Under the turntable of a slewing hedge trimmer runs an open gear. Fingers, twigs and grit must be kept away from it. Design the guard for one half of the circumference.

- Datum: underside of the turntable, a steel plate 15 thick and 1,000 in diameter.
- The gear's teeth reach a diameter of 629 and lie between 28 and 88 below the datum. The pinion that meshes with them travels round with the turntable; it reaches 417 from the centre and lies between 30 and 84 below the datum.
- The fixed frame's top is 62 below the datum. The guard turns over it and must clear it by 10 or more. The frame's side rails stand 75 outside the 1,000 circle, and the deck between them lies 120 below the datum.
- Two frame tubes butt against the 1,000 circle, so nothing may stand outside it.
- It carries no working load, but gets knocks from boots and branches.
- Two per machine, 120 a year.
- It lives outdoors and is never taken off.

The guard has to hang as low as it can and still pass the frame. At 50 high it clears the frame's top by 12 and reaches 22 below the upper edge of the teeth. Seen from the side, the frame hides their lower part, and a 12 mm slot remains.

From above, this guard alone doesn't keep a hand from the gear. A hand fits through the 75 mm between guard and side rail, and then under the guard, whose edge is 70 above the deck. The pinion is only 83 in from the guard's outside. The guard can't hang lower, so the deck's designer is asked for a fixed ring inside it: 900 outside diameter, 4 thick and 114 high, in pieces cut to fit closely round the frame's two cross members. It ends 6 below the turntable and clears the pinion by 29. Behind a slot of up to 8, ISO 13857 asks for 20, but behind a wider one for 80. That leaves 2 for the error of the welded plates, and the slot is measured all round once the turntable is on. In front of the deck's wrench slot, a piece 200 wide is held by screws and comes off, because the inner bolts of the slewing ring are checked from there. The ring and its removable piece belong to the deck, and the model below is the skirt alone, which turns 46 outside the ring. Until the ring is in place, the machine must not run.

It is a plain strip of S235, 4 thick, cut by laser and rolled to half a ring. The outside diameter is 1,000, flush with the turntable's rim, which leaves the tubes their seat. The flat strip is about 1,565 long; a full ring would need one of 3,130 and is harder to handle in the rolls.

As the guard never comes off, it is welded to the plate and needs no holes or flange. Four millimetres takes a boot and gives the weld enough edge.

CAD program (build123d, mm):

```python
"""Skirt, one half of the ring. z = 0 is its lower edge; its upper edge, at z = SKIRT_H, meets the turntable's underside."""

from build123d import *

TABLE_D = 1000
SKIRT_H = 50
SKIRT_T = 4


def half_section(*outline):
    """The section of a round piece from corners (diameter, z) or (diameter, z, chamfer)."""
    plain, points = [Vector(c[0] / 2, c[1]) for c in outline], []
    for k, corner in enumerate(outline):
        here, sides = plain[k], (plain[k - 1], plain[(k + 1) % len(plain)])
        points += [here + (side - here).normalized() * corner[2] for side in sides] if len(corner) > 2 else [here]
    with BuildSketch(Plane.XZ) as section:
        with BuildLine():
            Polyline(*points, close=True)
        make_face()
    return section.sketch


with BuildPart() as skirt:
    revolve(half_section((TABLE_D - 2 * SKIRT_T, 0), (TABLE_D, 0), (TABLE_D, SKIRT_H), (TABLE_D - 2 * SKIRT_T, SKIRT_H)), Axis.Z, 180)

result = skirt.part
```
